On a folding drone this piece keeps a 10 mm hinge pin from rising out of its plates; the pin's end has an M4 thread and stands 0.3 mm below a plate with a 10.4 mm hole. The same piece must also serve under a 15 mm motor shaft, likewise threaded M4, whose end stops 0.5 mm short of the face of a bearing's inner ring (15 to 19.2 mm in diameter). There it carries 160 N of rotor lift, turns at 3,600 rpm, must not touch the fixed outer ring, which begins at 19.7 mm, and has 4 mm of depth. The hinges take 400 a year and the motors another 400, outdoors.

The bearing sets the diameter. At 19 mm the disc covers most of the inner ring's face and stays 0.35 mm clear of the outer ring. On the hinge the same disc overlaps the 10.4 mm hole by 4.3 mm all round. It seats on the pin's end there, so tightening the screw can't pinch the plates.

The depth allows 3 mm of thickness. A countersunk M4 head sinks 2.5 mm into it and lies flush, so nothing sticks out of the spinning end.

Under the motor the screw pulls the disc across a 0.5 mm gap, which bends it. 7075-T6 gives strength for that without more thickness. A round disc with a centred hole is turned from bar, drilled, parted off and countersunk. Both rims have 0.4 mm chamfers, and anodising protects it outdoors.

The part in FreeCAD (millimetres):

```python
"""Hinge cap, drawn upside down: the face at z = 0 seats on the pin's end or the bearing, and the screw's head sinks into the other."""

import FreeCAD as App
import Part
from FreeCAD import Vector

CLEAR = {3: 3.4, 4: 4.5, 5: 5.5, 6: 6.6}
SUNK_HEAD = {4: 8.96, 5: 11.2}
LEAD_IN = 0.4
CAP_D = 19
CAP_T = 3
UP, DOWN = Vector(0, 0, 1), Vector(0, 0, -1)


def drill(shape, at, along, d, depth):
    return shape.cut(Part.makeCylinder(d / 2, depth, at, along))


def countersink(shape, at, along, d, depth):
    return shape.cut(Part.makeCone(d / 2, d / 2 - depth, depth, at, along))


def turned(outside, inside=()):
    """Revolves a profile of (diameter, z) points, both lists rising in z."""
    inside = inside or ((0, outside[0][1]), (0, outside[-1][1]))
    points = [Vector(d / 2, 0, z) for d, z in (*outside, *reversed(inside))]
    profile = Part.Face(Part.makePolygon(points + points[:1]))
    return profile.revolve(Vector(0, 0, 0), UP, 360)


def barrel(d, low, high, edge=LEAD_IN):
    return (d - 2 * edge, low), (d, low + edge), (d, high - edge), (d - 2 * edge, high)


END_CAP = barrel(CAP_D, 0, CAP_T)

cap = turned(END_CAP)
cap = drill(cap, Vector(0, 0, 0), UP, CLEAR[4], CAP_T)
cap = countersink(cap, Vector(0, 0, CAP_T), DOWN, SUNK_HEAD[4], (SUNK_HEAD[4] - 4) / 2)

result = cap
Part.show(result)
```
